A wall cabinet for air valves needs a cover that a fitter opens by hand. The cabinet's front is 400 × 290 mm, and the cover's rim must stay 1.5 mm clear of it. Hoses inside bulge up to 15 mm past that front. Measured from the middle of the cover's outer face, two hinges lie on the left side wall, with screws of 4.2 mm at 78 and 102 mm above and below the middle, 7.5 mm behind the face. A quarter-turn latch with a 22 mm threaded body sits 165 mm to the right. The latch squeezes a foam strip, which is the largest load. Forty are made each year for use in a dry hall.

The hoses need depth and the latch pulls at one edge, so a flat sheet won't do. I fold a shallow tray from 1.5 mm DC01. It is laser cut in one blank and powder coated.

Walls of 18 mm, with the 1.5 mm gap, leave 18 mm inside past the cabinet's front, 3 mm more than the hoses need. They also stiffen all four edges and give the hinges a side to screw to. The outline matches the cabinet at 400 × 290 mm. Hinge holes of 3.3 mm let the tapping screws cut their thread. The latch hole is 22.5 mm, a quarter of a millimetre clear all round. The rims stay plain, since the foam sits on the face.

CAD program (OpenSCAD, mm):

```openscad
// Door.

$fn = 96;

CABINET_W = 400;
CABINET_H = 290;
CABINET_D = 100;
DOOR_D = 18;
DOOR_GAP = 1.5;
SHEET = 1.5;
BEND_R = 1;
HINGE_Y = 90;
HINGE_SCREWS = 24;
HINGE_HOLE = 3.3;
HINGE_Z = [84, 112];
LATCH_X = 165;
LATCH_D = 22;

SIDES = [-1, 1];
eps = 0.01;

module bore(d, depth) {
    translate([0, 0, -eps])
        cylinder(d = d, h = depth + 2 * eps);
}

// A block that stands on the origin.
module block(size) {
    translate([-size[0] / 2, -size[1] / 2, 0])
        cube(size);
}

FOLD = BEND_R + SHEET;

// A quarter bend about centre, from the flat up to the wall.
function bend(centre, r, steps = $fn / 4) =
    [for (i = [0:steps]) let (a = -90 + 90 * i / steps)
        centre + r * [cos(a), sin(a)]];

// One folded wall of a tray, from the end of the flat back at reach - FOLD.
module wall_section(reach, depth) {
    centre = [reach - FOLD, FOLD];
    inner = bend(centre, BEND_R);
    polygon(concat(
        [[reach - FOLD - 1, 0]],
        bend(centre, FOLD),
        [[reach, depth], [reach - SHEET, depth]],
        [for (i = [len(inner) - 1:-1:0]) inner[i]],
        [[reach - FOLD - 1, SHEET]]
    ));
}

// A back and four folded walls.
module tray(depth) {
    block([CABINET_W - 2 * FOLD, CABINET_H - 2 * FOLD, SHEET]);
    for (wall = [
        [0, CABINET_W, CABINET_H],
        [180, CABINET_W, CABINET_H],
        [90, CABINET_H, CABINET_W],
        [270, CABINET_H, CABINET_W]
    ])
        rotate([90, 0, wall[0]])
            linear_extrude(height = wall[2] - 2 * FOLD, center = true)
                wall_section(wall[1] / 2, depth);
}

HINGE_HOLES = [for (side = SIDES, end = SIDES) side * HINGE_Y + end * HINGE_SCREWS / 2];
DOOR_FACE = CABINET_D + DOOR_GAP + DOOR_D;

// Lies on its face; it is turned over about x to shut the cabinet.
module door() {
    difference() {
        tray(DOOR_D);
        translate([LATCH_X, 0, 0])
            bore(LATCH_D + 0.5, SHEET);
        for (y = HINGE_HOLES)
            translate([-CABINET_W / 2, y, DOOR_FACE - HINGE_Z[1]])
                rotate([0, 90, 0])
                    bore(HINGE_HOLE, SHEET);
    }
}

door();
```
